Between a strain wave reducer and the swinging link of a wafer arm, one rotating part must carry 54 N m momentarily and 11 N m of tilt. Heights start at the link's face: the link has a 14 mm centring bore 3.5 mm deep, and six M5 screws and two 4 mm pins (at 90° and 210°) on a 27 mm circle. A crossed roller ring of 40 mm bore sits at 25 to 35, clamped from above by a ring with eight M3 screws on 33 mm (one at 10°, the others every 45° from 45° to 315°), which also hold the home switch's flag; a 25 mm lip seal runs at 51 to 58; the reducer's cup, with an 11 mm bore, lands at 60 with six M3 screws and three 3 mm pins on 17 mm. A cable spool with a 36.4 mm bore surrounds the lowest 17 mm. It works in clean-room air, and 200 are built yearly.

Everything here turns about one axis, so bearing seat, seal land and reducer spigot are turned in one chucking and ground in one holding. Stainless 303 machines well and gives the seal lip a bare surface that doesn't rust.

From the link up, a 36 mm drum passes through the spool and a 47 mm flange carries the bearing. The 40 mm seat stops at 34.8 mm, so the bearing stands 0.2 mm proud and is clamped before the step is reached.

The 25 mm neck passes on the torque. With its 10 mm bore, 54 N m gives about 18 MPa. That bore is blind, 46 mm deep, and saves about 29 g without opening a way for the reducer's grease. A cone down to 22.5 mm opens the seal's lip at assembly.

The pilot is 13.96 mm and centres the link. The two pins stand a third of a turn apart, so the link fits one way only.

CAD program (CadQuery, mm):

```python
"""Output hub."""

import math
import cadquery as cq

PITCH = {3: 0.5, 5: 0.8}
FIT = 0.01  # comes off each pilot that centres a reducer: h6 in H6, finished in one holding with the seat that it centres, or in a collet on it
SLIP = 0.04  # comes off the other pilots: IT8, as turned
PRESS = 0.02  # the reamer for a pressed pin is so much under size
NIP = 0.2  # the step ends so far under the bearing's top, so that the clamp ring bears on the bearing and not on the hub; the cup's pins end as far under their washer
LEAD = 0.5  # lead-in chamfers
EDGE = 0.3  # broken edges


def polar(radius, angle):
    return radius * math.cos(math.radians(angle)), radius * math.sin(math.radians(angle))


def circle_of(diameter, count, first=0):
    return [polar(diameter / 2, first + 360 * k / count) for k in range(count)]


class Gear:
    """Strain wave cup set; z = 0 is the seat of its circular spline."""

    def __init__(self, boss_t, bore, boss_pcd, boss_screw, pin, pin_l):
        self.boss_t = boss_t
        self.bore = bore
        self.boss_pcd = boss_pcd
        self.boss_screw = boss_screw
        self.pin = pin  # three dowels between the boss's screws
        self.pin_l = pin_l


GEAR_14 = Gear(boss_t=3, bore=11, boss_pcd=17, boss_screw=3, pin=3, pin_l=10)
CUP_SPIGOT = 2
ROLLER_D = 40
ROLLER_B = 10
ROLLER_Z = 25
INNER_SHOULDER = 47
HUB_PILOT, HUB_PILOT_L, HUB_BORE, HUB_BORE_L, HUB_NECK, HUB_FLANGE, HUB_L = 14, 3, 10, 46, 25, 3.5, 60
HUB_DRUM, HUB_PCD, HUB_SCREW, HUB_PIN, HUB_PIN_L = 36, 27, 5, 4, 16
HUB_SCREWS, HUB_PINS = circle_of(HUB_PCD, 6), circle_of(HUB_PCD, 3, 90)[:2]  # the pins stand a third of a turn apart, so that the link fits one way only
HUB_STEP = ROLLER_Z + ROLLER_B - NIP
RING_PCD = 33
RING_SCREWS = [polar(RING_PCD / 2, angle) for angle in (10, *range(45, 360, 45))]  # one stands out of step, so that the flag fits one way only
SEAL_RAMP = 2.7
HUB_NOSE = 22.5
TAPPED = {"hub": 10.5, "ring": 6.5, "cup 14": 8.5}
UP, DOWN = 1, -1  # the way a drill goes into the part


def drill_depth(d, depth):
    """The core hole under a blind thread."""
    return depth + 2 * PITCH[d]


def drilled(body, z, way, points, d, depth):
    holes = cq.Workplane("XY", origin=(0, 0, z)).pushPoints(points).circle(d / 2).extrude(way * depth)
    return body.cut(holes)


def tapped(body, z, way, points, d, depth):
    body = drilled(body, z, way, points, d, depth)
    return drilled(body, z, way, points, d - PITCH[d], drill_depth(d, depth))


def half_section(points):
    """A turned piece's section from (diameter, z) corners; a third number chamfers that corner."""
    return cq.Workplane("XZ").polyline([(d / 2, z) for d, z in chamfered(points)]).close()


def chamfered(points):
    out = []
    for k, (d, z, *size) in enumerate(points):
        if not size:
            out.append((d, z))
            continue
        for other in (points[k - 1], points[(k + 1) % len(points)]):
            way = cq.Vector((other[0] - d) / 2, other[1] - z, 0).normalized() * size[0]
            out.append((d + 2 * way.x, z + way.y))
    return out


OUTPUT_HUB = [(HUB_BORE, -HUB_PILOT_L, EDGE), (HUB_PILOT - SLIP, -HUB_PILOT_L, LEAD), (HUB_PILOT - SLIP, 0), (HUB_DRUM, 0, EDGE), (HUB_DRUM, ROLLER_Z - HUB_FLANGE),
              (INNER_SHOULDER, ROLLER_Z - HUB_FLANGE, LEAD), (INNER_SHOULDER, ROLLER_Z, EDGE), (ROLLER_D, ROLLER_Z), (ROLLER_D, HUB_STEP, LEAD), (HUB_NECK, HUB_STEP),
              (HUB_NECK, HUB_L - SEAL_RAMP), (HUB_NOSE, HUB_L), (GEAR_14.bore - FIT, HUB_L), (GEAR_14.bore - FIT, HUB_L + CUP_SPIGOT, LEAD), (0, HUB_L + CUP_SPIGOT), (0, HUB_BORE_L - HUB_PILOT_L), (HUB_BORE, HUB_BORE_L - HUB_PILOT_L)]


def cup_pins(gear):
    return circle_of(gear.boss_pcd, 3, 30)


def pin_depth(gear):
    """Each pin is a transition fit, m6 in H7, and ends just under the washer that shuts it in."""
    return gear.pin_l - gear.boss_t + NIP


hub = half_section(OUTPUT_HUB).revolve(360, (0, 0, 0), (0, 1, 0))
hub = tapped(hub, 0, UP, HUB_SCREWS, HUB_SCREW, TAPPED["hub"])
hub = drilled(hub, 0, UP, HUB_PINS, HUB_PIN - PRESS, HUB_PIN_L / 2)
hub = tapped(hub, HUB_STEP, DOWN, RING_SCREWS, 3, TAPPED["ring"])
hub = tapped(hub, HUB_L, DOWN, circle_of(GEAR_14.boss_pcd, 6), GEAR_14.boss_screw, TAPPED["cup 14"])
hub = drilled(hub, HUB_L, DOWN, cup_pins(GEAR_14), GEAR_14.pin, pin_depth(GEAR_14))

result = hub
```
